- Fixed axle of an oil-filled track roller; the roller turns on it.
- All positions are from the roller's middle, the same to both ends.
- Bronze bushes, 40 mm bore, from 20 to 81 mm.
- End covers: thrust face at 81.5 mm, 35 mm bore from 82.5 to 113 mm. Each is held outward by a 35 × 1.5 mm circlip and sealed to the axle by a 30 × 2.5 mm O-ring.
- An 8 × 30 mm spring pin at 105 mm comes through each cover from the side of the frame and keeps the axle from turning.
- Oil is filled from one end, which takes an M12 × 1.5 taper plug, and must reach the space between the bushes.
- Load: up to 62 kN on the roller, square to the frame.
- Volume: 3,600 a year.

Each bush passes on 31 kN, 47 mm inside the middle of its cover. That makes 1.46 kN m along the middle, and in a 39.8 mm shaft with a 10.5 mm drilling about 237 MPa. 42CrMo4 takes this with a margin for shocks, and its journals can be induction-hardened and ground for the bronze.

The shaft is turned from both ends: journal to 81.5 mm, then 35 mm stubs to 118 mm. The shoulder meets the cover's thrust face. Each stub has a groove for the O-ring at 88 mm and one for the circlip at 113 mm.

The oil drilling stops 2 mm past the middle, and just before its end a 5 mm cross hole lets the oil out. That hole lies square to the load, where bending is least. The pin holes are blind; at the filling end the point stops over 2 mm short of the oil drilling and its thread, so the oil stays in.

The part in build123d (millimetres):

```python
"""Roller shaft."""

from build123d import *

JOURNAL_D, JOURNAL_PLAY, STUB_D, STUB_PLAY = 40, 0.2, 35, 0.04  # a bush's bore shrinks 0.1 as it is pressed in
JOURNAL_X = 81.5
SHAFT_X = 118
RING_X = 113
RING_T = 1.5
RING_GROOVE_D = 33
STUB_GROOVE_X, STUB_GROOVE_D, STUB_GROOVE_W = 88, 31, 3.3  # squeezes an O-ring 30 x 2.5 by a fifth
STUB_PIN_D = 8
STUB_PIN_DEPTH = 7
STUB_PIN_POINT = 2.4
OIL_DEPTH = 120
OIL_CROSS_D = 5
OIL_CROSS_X = 2
COVER_BOLT_X = 105


def turned(outline):
    """A round piece from its half section (r, z); a third number rounds that corner."""
    with BuildPart() as piece:
        with BuildSketch(Plane.XZ) as section:
            Polygon(*[corner[:2] for corner in outline], align=None)
            for r, z, radius in [corner for corner in outline if len(corner) == 3]:
                fillet(section.vertices().sort_by_distance((r, z, 0))[0], radius)
        revolve(axis=Axis.Z)
    return piece.part


def ring(inner, outer, z0, z1):
    return turned([(inner, z0), (outer, z0), (outer, z1), (inner, z1)])


def both_ways(half):
    """Completes an outline that is symmetric about z = 0."""
    return half + [(r, -z, *radius) for r, z, *radius in reversed(half) if z]


def wider(outline, more):
    return [(r + more, z) for r, z in outline]


JOURNAL_R, STUB_R = (JOURNAL_D - JOURNAL_PLAY) / 2, (STUB_D - STUB_PLAY) / 2
SHAFT_STUB = [(STUB_R - 1, SHAFT_X), (STUB_R, SHAFT_X - 1.5), (STUB_R, JOURNAL_X)]
SHAFT_JOURNAL = [(JOURNAL_R - 0.5, JOURNAL_X), (JOURNAL_R, JOURNAL_X - 1)]
STUB_PIN_R = STUB_D / 2 - STUB_PIN_DEPTH  # where the pin's hole ends
RING_GROOVE_W = RING_T + 0.1
OIL_D = 10.5
OIL_THREAD = 12
more = 0

with BuildPart() as shaft:
    add(turned(both_ways([(0, SHAFT_X), *SHAFT_STUB, *wider(SHAFT_JOURNAL, more)])))
    for way in (1, -1):
        add(ring(STUB_GROOVE_D / 2, STUB_D, way * STUB_GROOVE_X, way * (STUB_GROOVE_X + STUB_GROOVE_W)), mode=Mode.SUBTRACT)
        add(ring(RING_GROOVE_D / 2, STUB_D, way * RING_X, way * (RING_X + RING_GROOVE_W)), mode=Mode.SUBTRACT)
    with Locations((0, 0, SHAFT_X)):
        Hole(OIL_D / 2, OIL_DEPTH)
        Hole(12 / 2, OIL_THREAD)
    with BuildSketch(Plane.YZ):
        with Locations((0, OIL_CROSS_X)):
            Circle(OIL_CROSS_D / 2)
    extrude(amount=-JOURNAL_D, mode=Mode.SUBTRACT)
    with Locations(Plane.ZX.offset(STUB_PIN_R)):
        with Locations((COVER_BOLT_X, 0), (-COVER_BOLT_X, 0)):
            add(turned([(0, -STUB_PIN_POINT), (STUB_PIN_D / 2, 0), (STUB_PIN_D / 2, STUB_D), (0, STUB_D)]), mode=Mode.SUBTRACT)

result = shaft.part
```
